This sole must keep a walking toy robot upright on one foot. Datum: floor at z = 0, the robot's mid-plane at x = 0, left positive, front at -y.

- Robot: up to 320 g; its centre of mass stays over x = 0, up to 12 behind y = 0.
- Foot cover above: rim at z 2.6, from x 10.2 to 49.5 and y -39.6 to 34.5, hollow and open toward the middle. Two 4.6 bosses at (33, -20) and (37, 20) end at z 3.5, for 2.3 mm screws from below.
- The right foot has the mirror image of this sole. Seen from this one it moves on a circle of 7 radius, fore-aft and up-down, and they mustn't touch.
- Both soles stay level.
- Smooth tables; 100,000 a year.

The cover ends 10 short of the middle, so the sole has to reach past x = 0 without meeting its twin. Three narrow prongs do that. Heel and toe reach x -6.8 and the middle one -17. The robot's weight then lies inside the supported area with at least 6.8 to spare.

The feet pass 7 apart, so the prongs are slim: about 3.3 wide at heel and toe tips, 2.7 in the middle, and 2.6 thick. That leaves about 3 fore and aft. Rounded upper edges help where they pass diagonally.

Slim prongs bend, so they're polycarbonate, and ribs rise from x 11 or 12 toward the roots, inside the cover. On the middle prong the rib makes the root about four times as stiff as the plate alone.

The two screw heads sink into wells and clear the floor. Sockets round the cover's bosses locate the sole.

CAD program (FreeCAD, mm):

```python
"""Left sole."""

import math
import FreeCAD as App
import Part
from FreeCAD import Vector

LIMB_DRAFT = 1.5
CLEAR = 2.5
BOSS = 4.6
WELL = 4.8
WELL_BOSS = 7.2
SOLE = 2.6
FOOT = [(0, -39.8, 1, 27), (41.5, -39, 7, 6.5), (46.3, -8, 18, 7), (49.5, 33.5, 8, 8), (0, 34.7, 1, 2)]
SOLE_NOTCH, SOLE_EDGE = 26, (0.6, 1)  # the round of the upper edge: outside, on the prongs
PRONGS = [(-6.8, 34.5, 31.2), (-17, 1.15, -1.55), (-6.8, -36.5, -39.8)]
NOTCHES = [(29.5, 2.2), (-2.6, -35)]  # rear and front edge, between the prongs' roots
PRONG_RIBS, PRONG_RIB_END = [(12, -37.25, 1.3, 2), (11, -1.1, 1.8, 2.5), (12, 30.6, 1.3, 2)], 34  # start, front edge, width, height at the root
SOLE_SCREWS, SOLE_SEAT = [(33, -20), (37, 20)], 2.2


def lean(depth, draft):
    return depth * math.tan(math.radians(draft))


def frame(x0, x1, y0, y1, z):
    return Part.makePolygon([Vector(x0, y0, z), Vector(x1, y0, z), Vector(x1, y1, z), Vector(x0, y1, z), Vector(x0, y0, z)])


def drawn_in(corners, insets):
    """The corners of a counter-clockwise polygon whose sides have each moved in by their own amount."""
    ways = [(b - a).normalize() for a, b in zip(corners, corners[1:] + corners[:1])]
    return [corner + (ways[k] * insets[k - 1] - ways[k - 1] * insets[k]) * (1 / ways[k - 1].cross(ways[k]).z) for k, corner in enumerate(corners)]


def post(x, y, d, tip, root, draft):
    """A boss, or the core pin of a hole: d across at height tip, thicker toward root."""
    height = abs(root - tip)
    return Part.makeCone(d / 2, d / 2 + lean(height, draft), height, Vector(x, y, tip), Vector(0, 0, math.copysign(1, root - tip)))


def bezier_face(poles, weights):
    surface = Part.BezierSurface()
    surface.increase(len(poles) - 1, len(poles[0]) - 1)
    for i, row in enumerate(poles):
        for j, pole in enumerate(row):
            surface.setPole(i + 1, j + 1, pole, weights[i][j])
    return surface.toShape()


def bezier_edge(poles, weights):
    curve = Part.BezierCurve()
    curve.setPoles(poles)
    for i, weight in enumerate(weights):
        curve.setWeight(i + 1, weight)
    return curve.toShape()


def pad(rows, top, crown, foot, full=0.7, draft=LIMB_DRAFT):
    """A drafted body with rounded corners and a rounded shoulder, from height foot to top.

    rows, counter-clockwise: (x, y, reach of the corner's round, width of the shoulder on the side that starts there).
    crown: the shoulder's height. full: 0.7 rounds it like a circle, less flattens it.
    """
    n, corners = len(rows), [Vector(row[0], row[1], 0) for row in rows]

    def sides_of(points):
        return [b - a for a, b in zip(points, points[1:] + points[:1])]

    base = sides_of(corners)
    turns = [base[k - 1].getAngle(base[k]) / 2 for k in range(n)]
    reach = [row[2] for row in rows]

    def ring(insets, height):
        points = drawn_in(corners, insets)
        sides = sides_of(points)
        flat = []
        for k, p in enumerate(points):
            flat += [p - sides[k - 1] * (reach[k] / base[k - 1].Length), p, p + sides[k] * (reach[k] / base[k].Length)]
        return [Vector(q.x, q.y, height) for q in flat]

    knee = top - crown
    rings = [
        ring([0] * n, foot),
        ring([lean(knee - foot, draft)] * n, knee),
        ring([lean(top - foot, draft)] * n, top),
        ring([row[3] for row in rows], top),
    ]
    faces, rims = [], ([], [])
    for k in range(n):
        corner = (3 * k, 3 * k + 1, 3 * k + 2), (1, math.cos(turns[k]), 1)
        side = (3 * k + 2, (3 * k + 3) % (3 * n)), (1, 1)
        for picks, across in (corner, side):
            for levels, along in ((rings[:2], (1, 1)), (rings[1:], (1, full, 1))):
                faces.append(bezier_face([[level[i] for i in picks] for level in levels], [[a * b for b in across] for a in along]))
            for rim, level in zip(rims, (rings[0], rings[3])):
                rim.append(bezier_edge([level[i] for i in picks], across))
    shell = Part.Compound(faces + [Part.Face(Part.Wire(rim)) for rim in rims])
    shell.sewShape()
    solid = Part.Solid(shell.Shells[0])
    if solid.Volume < 0:
        solid.reverse()
    return solid


def make_left_sole():
    outside, on_prongs = SOLE_EDGE
    heel, middle, toe = ([(x, rear, 1.2, on_prongs), (x, front, 1.2, on_prongs)] for x, rear, front in PRONGS)
    rear_notch, front_notch = ([(SOLE_NOTCH, y, 2, on_prongs) for y in edges] for edges in NOTCHES)
    rows = [(*FOOT[1][:3], outside), (*FOOT[2][:3], outside), (*FOOT[3][:3], on_prongs), *heel, *rear_notch, *middle, *front_notch, *toe]
    sole = pad(rows, SOLE, on_prongs, 0)
    for start, y, width, height in PRONG_RIBS:
        profile = [(start, 1), (PRONG_RIB_END, 1), (PRONG_RIB_END, SOLE), (SOLE_NOTCH, SOLE + height), (start, SOLE), (start, 1)]
        ramp = Part.Face(Part.makePolygon([Vector(x, -50, z) for x, z in profile])).extrude(Vector(0, 100, 0))
        low, high = SOLE - on_prongs, 6
        inset = lean(high - low, LIMB_DRAFT)
        rib = Part.makeLoft([frame(0, 40, y, y + width, low), frame(inset, 40 - inset, y + inset, y + width - inset, high)], True, True)
        sole = sole.fuse(ramp.common(rib))
    for x, y in SOLE_SCREWS:
        sole = sole.fuse(post(x, y, WELL_BOSS + 0.4, SOLE_SEAT + 2.3, SOLE - 1, draft=3))
    for x, y in SOLE_SCREWS:
        sole = sole.cut(post(x, y, WELL, SOLE_SEAT, -1, draft=2))
        sole = sole.cut(Part.makeCylinder(CLEAR / 2, 6, Vector(x, y, 0)))
        sole = sole.cut(post(x, y, BOSS + 0.2, SOLE_SEAT + 1.3, 6, draft=3))
    return sole


result = make_left_sole()
Part.show(result)
```
